Part wanted: the tilting plate between a robot's wrist and its hand, 100 a year. Origin at the centre of tilt, heights upward.
- A 12 mm ball on a 5 mm neck sits at the origin. Below it lies a bronze ring, 14.48 mm across, from 0 to −3.5 mm. Above it a bronze cup has a 14.48 mm pilot up to 3 mm, then an M16 × 1 thread.
- At 32° of tilt in any direction the plate must land along the neck, as the end stop.
- Three links attach at 60°, 180° and 300°, at height 0. Each has a 7.8 mm spacer seated 24 mm out, and an M3 screw. Peak 112 N across and 112 N along each axis.
- Hand: seats at 6 mm height, 49.6 mm across, on a 20.3 mm recess 2.3 mm deep. M3 screws on a 38 mm circle at 90°, 210° and 330°; a 3 mm dowel at 30°.
- A cable plug needs a 12 mm passage, in line with the hand's own 12 mm hole, 16.5 mm out at 145°.
- The links sweep outside a 28.5 mm sphere.
- It is on show.

Nearly every surface here is round about one axis, so the plate is turned from bar, then drilled from above and indexed for the three links. The bronze pieces take the wear, so aluminium 6061-T6 is enough and polishes well.

It is 50 mm across and runs from −7 to 6 mm. Its lower corner lies within 26 mm of the centre, clear of the links. A 14.5 mm socket holds ring and cup pilot in line. The M16 × 1 thread starts above the pilot, so the thread does not have to centre the ball.

The stop costs no extra part. The mouth below is a cone of 32° half angle, sized so that its side lies flat along the 5 mm neck at full tilt: a line contact, not an edge.

A 20 mm spigot, 2 mm high, centres the hand. The cable hole sits at 145°, 16.5 mm out, between a face screw and a link's thread, with 2.7 mm of metal left beside that thread and 2.3 mm beside the end of its drilled hole. Its lower edge is chamfered for the wires.

The part in build123d (millimetres):

```python
"""Platform."""

from math import cos, radians, sin, tan
from build123d import *

LEAD_IN = 0.3
PIVOTS = (180, 300, 60)  # where the links meet the platform
STOP_ANGLE = 32
PLATFORM_D, PLATFORM_TOP, PLATFORM_UNDER, EDGE = 50, 6, -7, 0.5
SPIGOT_D, SPIGOT_H, FACE_PCD, FACE_SCREWS, FACE_DOWEL, FACE_THREAD = 20, 2, 38, (90, 210, 330), 30, 8.5
DOWEL_D = 3
DOWEL_TIGHT = DOWEL_D - 0.02
CABLE_HOLE_D, CABLE_HOLE, CABLE_HOLE_EDGE = 12, (16.5, 145), 0.8  # it passes the cable's plug; radius and angle
PIVOT_FACE = 24
STANDOFF_D = 7.8
COLUMN_NECK = 5
SOCKET_D = 14.5
SEAT_H = 3.5
THROAT_D = 10.8
CUP_D = 16
CUP_PILOT_L = 3


def polar(r, angle, about=(0, 0)):
    return about[0] + r * cos(radians(angle)), about[1] + r * sin(radians(angle))


UP, DOWN = (Align.CENTER, Align.CENTER, Align.MIN), (Align.CENTER, Align.CENTER, Align.MAX)


def turn_profile(points):
    """Revolves (r, z) about Z, inside a BuildPart."""
    with BuildSketch(Plane.XZ) as section:
        Polygon(*points, align=None)
    revolve(section.sketch, axis=Axis.Z)


def radial(angle, r, z):
    """A plane at that place whose Z points away from the wrist's axis."""
    return Plane(origin=(*polar(r, angle), z), x_dir=(*polar(1, angle + 90), 0), z_dir=(*polar(1, angle), 0))


def tapped_hole(plane, d, pitch, thread, drilled):
    """A blind thread below the plane, with the tap drill's hole beyond it."""
    with Locations(plane):
        Cylinder(d / 2, thread, align=DOWN, mode=Mode.SUBTRACT)
        Cylinder((d - pitch) / 2, drilled, align=DOWN, mode=Mode.SUBTRACT)


def mouth_r(z):
    """The platform's mouth is the cone that the column's neck lies on at the stop."""
    return COLUMN_NECK / 2 / cos(radians(STOP_ANGLE)) - z * tan(radians(STOP_ANGLE))


SPIGOT_TOP, CUP_THREAD_END = PLATFORM_TOP + SPIGOT_H, CUP_PILOT_L  # the platform's thread has its full form down to the cup's plain pilot
PLATFORM_MOUTH = [(mouth_r(PLATFORM_UNDER), PLATFORM_UNDER), (THROAT_D / 2, (mouth_r(0) - THROAT_D / 2) / tan(radians(STOP_ANGLE)))]
PLATFORM_SOCKET = [((CUP_D - 1) / 2, CUP_THREAD_END - 1.5), (SOCKET_D / 2, CUP_THREAD_END - 1.5 - LEAD_IN), (SOCKET_D / 2, -SEAT_H)]
PLATFORM_RIM = [(PLATFORM_D / 2 - 2 * EDGE, PLATFORM_UNDER), (PLATFORM_D / 2, PLATFORM_UNDER + 2 * EDGE), (PLATFORM_D / 2, PLATFORM_TOP - EDGE), (PLATFORM_D / 2 - EDGE, PLATFORM_TOP),
                (SPIGOT_D / 2, PLATFORM_TOP), (SPIGOT_D / 2, PLATFORM_TOP + SPIGOT_H - EDGE), (SPIGOT_D / 2 - EDGE, PLATFORM_TOP + SPIGOT_H)]
PIVOT_THREAD, PIVOT_DRILLED, PIVOT_POCKET = 7, 9, STANDOFF_D + 0.1

with BuildPart() as platform:
    thread = [(CUP_D / 2, SPIGOT_TOP), (CUP_D / 2, CUP_THREAD_END), ((CUP_D - 1) / 2, CUP_THREAD_END)]
    turn_profile([*PLATFORM_RIM, *thread, *PLATFORM_SOCKET, (THROAT_D / 2, -SEAT_H), *PLATFORM_MOUTH[::-1]])
    for angle in PIVOTS:
        with Locations(radial(angle, PIVOT_FACE, 0)):
            Cylinder(PIVOT_POCKET / 2, 2, align=UP, mode=Mode.SUBTRACT)
        tapped_hole(radial(angle, PIVOT_FACE, 0), 3, 0.5, PIVOT_THREAD, PIVOT_DRILLED)
    for angle in FACE_SCREWS:
        tapped_hole(Plane((*polar(FACE_PCD / 2, angle), PLATFORM_TOP)), 3, 0.5, FACE_THREAD, FACE_THREAD + 1.5)
    with Locations(Plane((*polar(*CABLE_HOLE), PLATFORM_UNDER), z_dir=(0, 0, -1))):
        CounterSinkHole(CABLE_HOLE_D / 2, CABLE_HOLE_D / 2 + CABLE_HOLE_EDGE, PLATFORM_TOP - PLATFORM_UNDER, 90)
    with Locations((*polar(FACE_PCD / 2, FACE_DOWEL), 0)):
        Hole(DOWEL_TIGHT / 2)

result = platform.part
```
